We need a cover for the tube box on the wrist of an air-driven glove. It is the face that the user sees, so no screw may show, and sleeves should slide over it.

Measure from the centre of the split plane, X toward the fingers. The base's rim is eight-sided, 38 mm along X by 60 mm across, with bowed sides and roughly 5 mm corner bevels. Five soft 4.5 mm tubes leave at +X, spaced 6.4 mm; at −X they lie side by side, 22.5 mm wide. All are centred on the split and should be held lightly.

At Y = ±22 the base has round pockets, 4.85 mm wide at the mouth, which lies 0.6 mm below the split, and 4.6 mm at the bottom, 1.6 mm below the split. Through each comes a 2.2 × 6.5 mm thread-forming screw, whose head seats 3.2 mm below the split. 20,000 a year.

With the screws coming from below, the lid only has to offer them thread. Two bosses hang from its roof and reach 1.6 mm past the rim into the base's pockets. Their tips are 4.4 mm across in a 4.6 mm pocket, so they also line up the two rims.

The screw starts 3.2 mm below the split and the boss 1.6 mm below it, which leaves 6.5 − 1.6 = 4.9 mm of thread. The 1.7 mm pilot hole ends in the roof with 1.4 mm of plastic above it, so the top stays unbroken.

The shell is injection moulded in ABS, 6.5 mm high with 1.6 mm walls and 1° of draft. A 1.2 mm bevel round the top lets a sleeve slide over. Notches with a 2.1 mm radius, and a slot to match behind, hold the 4.5 mm tubes with a 0.3 mm nip. Everything opens toward the split, so the mould needs no slides.

The model, in CadQuery:

```python
"""Wrist box lid."""

import math
import cadquery as cq

LINE_D = 4.5
BOX_PLAN = (17.3, 28.8, 4.8, 5.1, 1.7, 1)  # corners in x and y, bevel legs, bow of the x and y sides
BOX_HALF = 6.5
BOX_WALL = 1.6
BOX_SCREW_Y = 22
FAN_PITCH = 6.4
TUBE_GRIP = 0.3
DRAFT = math.tan(math.radians(1))
BOSS_R = 3
SMALL_PILOT_D = 1.7


def boss(height, radius=BOSS_R):
    """A drafted post standing on z = 0."""
    return cq.Workplane(obj=cq.Solid.makeCone(radius + height * DRAFT * 0.75, radius, height))


def octagon(plan, inset, z, corner):
    """Four bowed sides and four bevels, drawn in by inset."""
    a, b, leg_x, leg_y, bow_x, bow_y = plan
    a, b, leg_x, leg_y = a - inset, b - inset, leg_x - 0.5 * inset, leg_y - 0.6 * inset
    edges = []
    for s in (1, -1):
        edges += [
            cq.Edge.makeThreePointArc(
                cq.Vector(s * a, s * (leg_y - b), 0),
                cq.Vector(s * (a + bow_x), 0, 0),
                cq.Vector(s * a, s * (b - leg_y), 0),
            ),
            cq.Edge.makeLine(cq.Vector(s * a, s * (b - leg_y), 0), cq.Vector(s * (a - leg_x), s * b, 0)),
            cq.Edge.makeThreePointArc(
                cq.Vector(s * (a - leg_x), s * b, 0),
                cq.Vector(0, s * (b + bow_y), 0),
                cq.Vector(s * (leg_x - a), s * b, 0),
            ),
            cq.Edge.makeLine(cq.Vector(s * (leg_x - a), s * b, 0), cq.Vector(-s * a, s * (b - leg_y), 0)),
        ]
    face = cq.Face.makeFromWires(cq.Wire.assembleEdges(edges))
    rounded = face.fillet2D(max(corner - inset, 0.8), face.Vertices())
    return rounded.outerWire().moved(cq.Location(cq.Vector(0, 0, z)))


def octagons(plan, rows, corner=4):
    """A solid through octagons (z, inset)."""
    wires = [octagon(plan, inset, z, corner) for z, inset in rows]
    return cq.Workplane(obj=cq.Solid.makeLoft(wires, True))


def lanes(pitch):
    """The five lines' places side by side, thumb first."""
    return [(2 - k) * pitch for k in range(5)]


def box_notches():
    """Five notches in front and one slot behind, which grip the lines."""
    front = (
        cq.Workplane("YZ")
        .pushPoints([(y, 0) for y in lanes(FAN_PITCH)])
        .circle((LINE_D - TUBE_GRIP) / 2)
        .extrude(BOX_PLAN[0] + 3)
    )
    behind = cq.Workplane("YZ").slot2D(5 * LINE_D, LINE_D - TUBE_GRIP).extrude(-BOX_PLAN[0] - 3)
    return front.union(behind)


def box_half(bevel):
    """Base or lid of the wrist box, open toward -Z."""
    lean = BOX_HALF * DRAFT
    return (
        octagons(BOX_PLAN, [(0, 0), (BOX_HALF - bevel, lean), (BOX_HALF, lean + bevel)], 2.5)
        .cut(octagons(BOX_PLAN, [(-1, BOX_WALL), (BOX_HALF - BOX_WALL, BOX_WALL + lean)], 2.5))
        .cut(box_notches())
    )


BOX_SEAT = 3.2  # the screw heads' depth under the split
BOX_SCREWS = [(0, -BOX_SCREW_Y), (0, BOX_SCREW_Y)]

lid = box_half(1.2)
post = boss(BOX_HALF - BOX_WALL + BOX_SEAT - BOX_WALL, 2.2).rotate((0, 0, 0), (1, 0, 0), 180)
for x, y in BOX_SCREWS:
    lid = lid.union(post.translate((x, y, BOX_HALF - BOX_WALL)))
pilots = (
    cq.Workplane("XY", origin=(0, 0, BOX_HALF - BOX_WALL + 0.2))
    .pushPoints(BOX_SCREWS)
    .circle(SMALL_PILOT_D / 2)
    .extrude(-(BOX_HALF + BOX_SEAT))
)

result = lid.cut(pilots)
```
